Behind each side of a robot's front opening, something must carry two removable covers, about 2 kg together, that come off for every service.

- u is measured from the opening's middle and v up the front. The part lies on the flat back of a plastic side frame, which spans u = 189 to 225.
- The frame takes 4.2 mm tapping screws at u = 205, v = 340, 500, 713 and 873. A ledge takes one more at u = 180, v = 296.
- The lower cover is held by an M4 screw from the front at u = 180, v = 725.
- The upper cover has a hook at u = 180, 6 mm wide. Its neck spans v = 880 to 890 when home, and its tip hangs 8 mm lower behind the part. It is made for a thickness of 2 mm.
- An electronics plate 336 mm wide must pass between left and right.
- 40 a year.

Screws that come out at every service would wear threads in plastic, so the covers hang on steel. The strip is 2 mm S235, laser-cut, zinc plated and flat, 46 mm wide and 621 long.

Its inner edge is at u = 172. That leaves 344 mm between the two strips for the 336 mm plate, yet gives the screws and the hook at u = 180 some metal on both sides. These stand only 9 mm beyond the plastic frame, so the thin strip is stiff enough there.

The M4 screw gets a 5.4 mm hole for a clinch nut, since 2 mm of sheet holds too few threads. The hook's window is 7.2 x 19.2 mm: 18 mm for neck and tip together, plus 1.2 mm of play. The cover goes in 8 mm high and drops home.

With nothing bent, the same blank turned over serves the other side. Only the clinch nut makes a left and a right: it is pressed in from the rear, so that the screw pulls it into the sheet and the lower cover lies flat. Half of the 40 blanks therefore get it on one face, half on the other.

CAD program (CadQuery, mm):

```python
"""Panel strip."""

import cadquery as cq

OPENING_W = 410
JAMB_SCREW_V = (340, 500, 713, 873)
STRIP_U, STRIP_V, STRIP_T = (172, 218), (284, 905), 2  # steel strip that carries panel and cover
CATCH_U = 180  # screws and hooks on the strips
COVER_HOOK_V, COVER_HOOK, COVER_DROP = 880, (6, 10, 6), 8  # width, height and thickness of the hook; it drops so far behind the strip
PANEL_SCREW_V = 725
LEDGE_SCREW_V = 296
CLEAR = {3: 3.4, 4: 4.5, 5: 5.5, 6: 6.6, 8: 9}  # clearance holes by thread
CLINCH_HOLE = 5.4  # for a clinch nut M4

strip = (
    cq.Workplane("XY")
    .box(STRIP_U[1] - STRIP_U[0], STRIP_V[1] - STRIP_V[0], STRIP_T)
    .edges("|Z")
    .fillet(2)
    .translate((sum(STRIP_U) / 2, sum(STRIP_V) / 2, 0))
)
strip = (
    strip.faces(">Z")
    .workplane(origin=(0, 0, 0))
    .pushPoints([(OPENING_W / 2, v) for v in JAMB_SCREW_V] + [(CATCH_U, LEDGE_SCREW_V)])
    .hole(CLEAR[4])
)
strip = (
    strip.faces(">Z")
    .workplane(origin=(0, 0, 0))
    .pushPoints([(CATCH_U, PANEL_SCREW_V)])
    .hole(CLINCH_HOLE)
)

# for the cover's hook
hook_window = (
    cq.Workplane("XY")
    .box(COVER_HOOK[0] + 1.2, COVER_HOOK[1] + COVER_DROP + 1.2, 2 * STRIP_T)
    .edges("|Z")
    .fillet(1)
    .translate((CATCH_U, COVER_HOOK_V + (COVER_HOOK[1] + COVER_DROP) / 2, 0))
)

result = strip.cut(hook_window)
```
